- Back plate of a truck's hitch. It joins the jaw that holds a cart's coupler to two level bars.
- Datum: the lower bar's centre, z up, x from the truck's middle.
- Bars: 25 mm square, at z 0 and 84. The plate lies on their rear faces. The upper bar has 4.5 mm holes at x ±36 to centre the hitch.
- Four M6 studs come from a front plate between the bars, at x ±38, z 39.5 and 61.5.
- Jaw, behind the plate: two lugs 9.53 mm thick, the lower one's top at z −6, the upper one's underside at z 15.5; between them a seat 9.53 mm thick, centred at z 4. Lug tenons are 44 mm wide, the seat's 20 mm.
- Loads: 440 N rearward at z 4, or 540 N down, 86 mm behind the plate, if someone steps on the coupler.
- Room: z −17 to 96.
- 300 a year.

A foot on the coupler is the worst case: 540 × 86 mm = 46 N m. The plate pivots on the lower bar, and the studs, 50.5 mm above it on average, pull with about 920 N together. The foot presses the coupler onto the lower lug, so the plate bends most just above that lug, with the whole 46 N m. Only the seat's slot narrows it there, and leaves 84.8 mm of width. The upper lug's slot leaves just 60.8 mm, but higher up, where the bending is less. Even with the whole 46 N m beside that slot, 7.94 mm of S235 would see a nominal 73 MPa. Three times that at the slot's corners, 218 MPa, would still be below the yield of 235 MPa.

The plate is laser cut, 105 x 111 mm. Three slots take the tenons with 0.2 mm of play, so they set the jaw's spacing for welding without a fixture. The lowest is open at the bottom edge, as the lower lug lies flush with it.

The stud holes are 6.6 mm. The studs pass between the bars and touch neither, so they can't centre the hitch. Two reamed 4 mm holes at x ±36 hold dowels that enter the upper bar. The steel is zinc plated after welding.

The model, in CadQuery:

```python
"""Hitch plate. Its three slots take the tenons of the lugs and the seat, and set the jaw for welding.

Drawn flat: y is the height above the floor, with the lower bar's centre at y 258.5; z runs forward, from the jaw's side to the bars.
"""

import cadquery as cq

T0 = 7.94
T00 = 9.53
SIDES = (1, -1)  # left, right
TOW_Z = (258.5, 342.5)
SADDLE_W = 105
PLATE_Z = (243, 354)
STUDS = [(s * 38, z) for s in SIDES for z in (298, 320)]
PLATE_DOWEL_X = 36
PLATE_DOWEL_D = 4
BALL_W = 20
JAW = BALL_W + 1.5
LUG_TENON = 44
SEAT_TENON = 20
TENON_PLAY = 0.2
JAW_Z = PLATE_Z[0] + T00
COUPLER_Z = JAW_Z + BALL_W / 2
CLEAR = {3: 3.4, 4: 4.5, 5: 5.5, 6: 6.6, 8: 9, 10: 11}

PLATE_DOWELS = [(s * PLATE_DOWEL_X, TOW_Z[1]) for s in SIDES]

plate = (
    cq.Workplane("XY")
    .box(SADDLE_W, PLATE_Z[1] - PLATE_Z[0], T0, centered=(True, True, False))
    .translate((0, sum(PLATE_Z) / 2, 0))
    .edges("|Z")
    .fillet(4)
)

slot = T00 + TENON_PLAY
for z, w, t in ((JAW_Z - T00, LUG_TENON, 2 * T00), (COUPLER_Z, SEAT_TENON, slot), (JAW_Z + JAW + slot / 2, LUG_TENON, slot)):
    plate = plate.cut(cq.Workplane("XY").center(0, z).rect(w + TENON_PLAY, t).extrude(T0))

plate = plate.cut(cq.Workplane("XY").pushPoints(STUDS).circle(CLEAR[6] / 2).extrude(T0))
plate = plate.cut(cq.Workplane("XY").pushPoints(PLATE_DOWELS).circle(PLATE_DOWEL_D / 2).extrude(T0))

result = plate
```
